A site robot's ink bottles are changed through a window in its deck. This part closes that window.

- The window is 222 × 78 mm with 8 mm corner radii, in a flat 2 mm aluminium deck. Datum: its centre.
- M3 threads can be set in the deck wherever this part needs them.
- A closed-cell foam gasket, 1.5 mm thick, lies between the two and must be squeezed to 1 mm all round.
- A turret's foot reaches to 53 mm from the datum on one long side. A cable grommet comes to 52 mm on the other.
- Dust and the odd splash from above; no one stands on it.
- Opened by hand with one small key.
- 5 a year.

Room is short across the window: 39 mm to its edge and 52 mm to the nearest neighbour. A 12 mm rim brings the part to 51 mm and is still wide enough for a 3.4 mm hole and foam on both sides of it. The same rim all round gives 246 × 102 mm.

The part only has to press foam, so I cut it flat from 1.5 mm 5052 by laser and break the edges on both sides, as hands take hold of them. A folded rim would be stiffer, but would need a bend on four sides and more room.

Six screws hold it, four in the corners and one in the middle of each long side. Without the middle pair the sheet would span 234 mm and could bow up off the gasket; with them the longest gap is 117 mm. The holes sit 6 mm in, on the middle of the rim, and the 6 mm corner radii run concentric with the corner holes.

Foam alone wouldn't stop the sheet at 1 mm. One turn of an M3 screw takes up 0.5 mm, so one turn past first touch would be right, and a second would press the foam to 0.5 mm at the screws and bow the sheet between them. So an aluminium spacer ring is bonded under each of the six holes, 1 mm thick, 3.4 mm in the bore and 6 mm across. The screws are driven until the rings sit on the deck, and the rings stay on the sheet when it comes off. I ask the gasket's designer to open the foam's six holes to 6.5 mm, so that they clear the rings; this leaves 2.75 mm of foam on both sides.

CAD program (FreeCAD, mm):

```python
"""Hatch."""

import FreeCAD as App
import Part
from FreeCAD import Vector

CLEAR = {2: 2.4, 3: 3.4, 4: 4.5, 5: 5.5}
HATCH_WINDOW = (222, 78)
HATCH_T = 1.5
HATCH_RIM = 12
GASKET_SET = 1  # height of the squeezed foam
SPACER_D = 6


def mirrored(x, y):
    return [(sx * x, sy * y) for sy in (-1, 1) for sx in (-1, 1)]


def discs(d, z0, z1, points):
    return [Part.makeCylinder(d / 2, z1 - z0, Vector(x, y, z0)) for x, y in points]


def slab(w, l, z0, z1, r):
    box = Part.makeBox(w, l, z1 - z0, Vector(-w / 2, -l / 2, z0))
    upright = [e for e in box.Edges if e.BoundBox.ZLength > (z1 - z0) / 2]
    return box.makeFillet(r, upright)


def hatch_holes(window):
    x, y = ((side + HATCH_RIM) / 2 for side in window)
    return mirrored(x, y) + [(0, -y), (0, y)]


window = HATCH_WINDOW
t = HATCH_T

w, l = (side + 2 * HATCH_RIM for side in window)
hatch = slab(w, l, 0, t, HATCH_RIM / 2)
hatch = hatch.fuse(discs(SPACER_D, -GASKET_SET, 0, hatch_holes(window)))  # bonded rings, which stop the sheet on the deck
hatch = hatch.cut(discs(CLEAR[3], -GASKET_SET, t, hatch_holes(window)))

result = hatch.removeSplitter()
Part.show(result)
```
